A vacuum adapter needs its small end: a passage that rises from a base plate to a KF25 seal face 37.5 mm above its foot. The foot stands in a round seat 26.6 mm across and 0.7 mm deep, with a 0.2 mm corner radius, over a 22.5 mm hole, and is to be joined there permanently and gas-tight; the top is 40 mm across with a centring-ring recess 26.2 mm across and 2.5 mm deep, and a hinged clamp grips a 3 mm rim with a 15° back, leaving 28 mm across for whatever passes inside it. Hoses pull 200 N sideways 36 mm above the foot, with 1 bar across the wall and −20 to 150 °C; yearly need is 1,000, in lots of 100 to 200.

Tube and flange are turned as one piece, which avoids a weld just under the seal face. Hollow bar, 45 mm outside with a 20 mm bore, saves drilling out the core. The steel is 304L, for welding at the foot.

The 22.5 mm bore matches the hole below, so the wall runs flush across the joint. Outside, 26.5 mm gives 0.1 mm play in the seat and a 2 mm wall. The side load makes 200 × 36 = 7.2 N m at the foot; over a section modulus of 878 mm³ that is about 8 MPa.

A 0.2 mm chamfer on the foot clears the seat's corner radius, so the tube sits flat. Under the clamp cone, a 1 mm radius eases the corner and ends at 28.0 mm across, just inside the clamp.

The seal face is cut after parting off, in a collet, to Ra 0.8 µm with circular marks only, since a radial scratch would leak.

The part in CadQuery (millimetres):

```python
"""KF stub. Weld end on z = 0. Seal face on top: Ra 0.8 or finer, with circular tool marks only."""

from math import radians, tan
import cadquery as cq

LENGTH = 50  # underside of the base plate to the KF25 seal face
BORE_D = 22.5
CORNER_R = 0.4  # at the floor of the centring recess
EDGE_BREAK = 0.2
SEAT_D = 26.6
SEAT_Z = 12.5  # floor of the seat, above the underside of the base plate
KF_D = 40
KF_RIM = 3
KF_ANGLE = 15  # clamp cone
KF_RECESS_D = 26.2  # takes the KF25 centring ring
KF_RECESS_DEPTH = 2.5
KF_CHAMFER = 0.4
KF_RIM_R = 0.4  # between rim and cone
NECK_R = 1  # between cone and tube
PLAY = 0.1  # of the tube in the seat before welding
TUBE_D = SEAT_D - PLAY
STUB_L = LENGTH - SEAT_Z
RIM_Z = STUB_L - KF_RIM
NECK_Z = RIM_Z - (KF_D - TUBE_D) / 2 * tan(radians(KF_ANGLE))


def circles(z, *diameters):
    """A filter for the round edges of these diameters at height z."""
    return lambda e: (e.geomType() == "CIRCLE" and abs(e.Center().z - z) < 0.01
                      and any(abs(2 * e.radius() - d) < 0.01 for d in diameters))


# Tube, clamp cone and rim
stub = (
    cq.Workplane("XZ")
    .polyline([(0, 0), (TUBE_D / 2, 0), (TUBE_D / 2, NECK_Z), (KF_D / 2, RIM_Z),
               (KF_D / 2, STUB_L), (0, STUB_L)])
    .close()
    .revolve(360, (0, 0, 0), (0, 1, 0))
    .edges().filter(circles(NECK_Z, TUBE_D)).fillet(NECK_R)
    .edges().filter(circles(RIM_Z, KF_D)).fillet(KF_RIM_R)
)

# Bore and centring recess
stub = (
    stub.faces(">Z").workplane(origin=(0, 0, STUB_L))
    .cboreHole(BORE_D, KF_RECESS_D, KF_RECESS_DEPTH)
    .edges().filter(circles(STUB_L - KF_RECESS_DEPTH, KF_RECESS_D)).fillet(CORNER_R)
    .edges().filter(circles(STUB_L - KF_RECESS_DEPTH, BORE_D)).chamfer(EDGE_BREAK)
    .edges().filter(circles(0, TUBE_D)).chamfer(EDGE_BREAK)
    .edges().filter(circles(STUB_L, KF_D, KF_RECESS_D)).chamfer(KF_CHAMFER)
)

result = stub
```
